Rain and dust must stay out of a drone's motor pod, which houses a speed controller. The pod is closed from below by a thin, flat cover, and this piece seals the joint.

- Origin: the motor's axis. The pod's rim has its outer edge at R42.7 mm, and blends by about R35 into a neck 40.4 mm wide. The opening ends square, 44 mm from the axis, and the cover 1.4 mm further out.
- The rim's wall is about 1.7 mm wide.
- Four round stops, 5.4 mm in diameter on a circle of 75 mm, at 45 degrees to the neck, hold cover and rim 1.35 mm apart. An M3 screw passes through each. The pod has a boss 9 mm wide behind every stop.
- The piece stays on the cover when it is opened for service, and closes again with light screws.
- IP54, -10 to 45 °C outside. Yearly need: 1,800.

Light screws and a thin cover can't squeeze solid rubber evenly, so the seal is soft foam, 2 mm thick. The stops bring it to 1.35 mm, a squeeze of about a third, whatever the torque on the screws.

It is a flat outline of one thickness, which a simple steel-rule die cuts from sheet in one stroke. The strip is 3 mm wide. The narrow rim presses on only about 1.2 mm of that, but the rest gives the adhesive enough width on the cover and lets the strip be handled without tearing. Its outer edge stays 0.5 mm inside the rim's, so the foam isn't squeezed out into view or caught by a finger.

At the four screws the strip widens to cover the whole boss. Water that creeps along a thread thus meets foam on the way to the controller. Holes of 6.6 mm leave 0.6 mm round each stop, which keeps foam from getting between the stop and the cover: die-cut foam laid by hand is easily 0.4 mm out, and the cover can shift by another 0.2 mm, as its M3 screws have 3.4 mm holes. Closer holes of 5.6 mm would leave only 0.1 mm, 0.5 mm too little. There is still at least 1.2 mm of foam round each hole, as much as the rim presses on elsewhere.

CAD program (CadQuery, mm):

```python
"""Pod seal."""

import math
import cadquery as cq

POD_R = 43
POD_SEAL_T = 2
POD_SEAL_W = 3
STOP_D = 5.4
COVER_BOSS_W = 9
NECK_W, NECK_BLEND, ROOM_END = 41, 35, -44
COVER_PCD = 75


def sin(angle):
    return math.sin(math.radians(angle))


def cos(angle):
    return math.cos(math.radians(angle))


def ring_of(diameter, count, start=0):
    return [(diameter / 2 * cos(start + 360 * i / count), diameter / 2 * sin(start + 360 * i / count)) for i in range(count)]


def pod_outline(inset, end):
    """The pod's plan: a circle that blends into the neck, cut square at x = end."""
    r, half, blend = POD_R - inset, NECK_W / 2 - inset, NECK_BLEND + inset
    centre = cq.Vector(-math.sqrt((r + blend) ** 2 - (half + blend) ** 2), half + blend, 0)
    touch = centre.normalized() * r
    foot = cq.Vector(end, centre.y - math.sqrt(blend ** 2 - (end - centre.x) ** 2), 0)
    middle = centre + ((touch + foot) * 0.5 - centre).normalized() * blend
    return (
        cq.Workplane("XY")
        .moveTo(touch.x, -touch.y)
        .threePointArc((r, 0), (touch.x, touch.y))
        .threePointArc((middle.x, middle.y), (foot.x, foot.y))
        .lineTo(foot.x, -foot.y)
        .threePointArc((middle.x, -middle.y), (touch.x, -touch.y))
        .close()
    )


COVER_SCREWS = ring_of(COVER_PCD, 4, 45)


def cover_bosses(height):
    return (
        cq.Workplane("XY")
        .polarArray(COVER_PCD / 2 + 3, 45, 360, len(COVER_SCREWS))
        .slot2D(6 + COVER_BOSS_W, COVER_BOSS_W)
        .extrude(height)
    )


COVER_END = ROOM_END - 1.4

room = (
    pod_outline(0.8 + POD_SEAL_W, COVER_END + 0.3 + POD_SEAL_W)
    .extrude(POD_SEAL_T)
    .cut(cover_bosses(POD_SEAL_T))
)
stops = (
    cq.Workplane("XY")
    .pushPoints(COVER_SCREWS)
    .circle(STOP_D / 2 + 0.6)  # clears the stop with the foam laid 0.4 out and the cover shifted by 0.2
    .extrude(POD_SEAL_T)
)

result = pod_outline(0.8, COVER_END + 0.3).extrude(POD_SEAL_T).cut(room).cut(stops)
```
